When a pair of scissors shuts, a rubber bumper on the thumb ring meets the finger ring. The part wanted here carries that bumper. Heights are from its seat on the thumb ring, in mm.

- Seat: a flat boss 4.2 across with an M2.5 x 0.45 hole. The hole comes out about 4 deeper, inside the ring, where the thumb lies.
- The bumper's shoulder, 3.5 across, must sit at 2.6.
- The bumper's plug is 2.6 across and 1.8 long. Its barb, 3.1 across, starts 1 below the shoulder. It must snap in and stay in.
- A hard squeeze puts 60 N straight down through the part.
- It is screwed in and out by hand, without a tool.
- Exposed to oil, wet hair and disinfectant; 5,000 a year.

The height is given, so the collar is 2.6 mm high. At 5.2 mm across it overhangs the boss a little and gives the fingers something to turn. A crossed knurl 0.2 mm deep gives grip, and chamfers at both ends keep it from fraying.

The socket is 2.5 mm across, a light squeeze on the plug, and 2 mm deep. A lip 1 mm deep stands over an undercut 3.3 mm across, where the barb opens out. That leaves a floor of 0.6 mm above the stud.

The stud is 3.5 mm long, so it ends inside the ring's wall, and a relief under the shoulder lets the collar seat flat. The 60 N goes through the shoulder into the boss, so soft 303 stainless is enough. It turns, threads and knurls easily from bar, and is then drilled and undercut.

CAD program (CadQuery, mm):

```python
"""Stop body."""

import cadquery as cq

CHAMFER = 0.2
STUD_D = 2.5
STUD_RELIEF_D, STUD_RELIEF_W = 1.9, 1
STOP_STUD = 3.5
STOP_D, STOP_H, STOP_CHAMFER = 5.2, 2.6, 0.4
KNURL_STARTS, KNURL_LEAD, KNURL_DEPTH = 15, 12, 0.2
SOCKET_D, SOCKET_DEPTH, UNDERCUT_D, UNDERCUT_W = 2.5, 2, 3.3, 1
LIP = SOCKET_DEPTH - UNDERCUT_W


def stud(length):
    """The outline of a threaded stud, from the axis at its tip to the shoulder at z = 0."""
    r, neck = STUD_D / 2, STUD_RELIEF_D / 2
    return [(0, -length), (r - CHAMFER, -length), (r, CHAMFER - length), (r, -STUD_RELIEF_W), (neck, -STUD_RELIEF_W), (neck, 0)]


def knurl_groove(lefthand):
    r = STOP_D / 2
    path = cq.Wire.makeHelix(KNURL_LEAD, STOP_H, r, lefthand=lefthand)
    return (
        cq.Workplane("XZ")
        .polyline([(r - KNURL_DEPTH, 0), (r + 0.05, -KNURL_DEPTH - 0.05), (r + 0.05, KNURL_DEPTH + 0.05)])
        .close()
        .sweep(path, isFrenet=True)
    )


r, c = STOP_D / 2, STOP_CHAMFER
stop = (
    cq.Workplane("XZ")
    .polyline(stud(STOP_STUD) + [(r - c, 0), (r, c), (r, STOP_H - c), (r - c, STOP_H), (0, STOP_H)])
    .close()
    .revolve(360, (0, 0, 0), (0, 1, 0))
    .faces(">Z")
    .workplane(origin=(0, 0, STOP_H))
    .cskHole(SOCKET_D, SOCKET_D + 2 * CHAMFER, 90, SOCKET_DEPTH)
)
undercut = cq.Workplane("XY", origin=(0, 0, STOP_H - LIP)).circle(UNDERCUT_D / 2).extrude(-UNDERCUT_W)
stop = stop.cut(undercut)

for lefthand in (False, True):
    groove = knurl_groove(lefthand).val()
    grooves = (
        cq.Workplane("XY")
        .polarArray(0, 0, 360, KNURL_STARTS)
        .eachpoint(lambda loc: groove.moved(loc))
    )
    stop = stop.cut(grooves)

result = stop
```
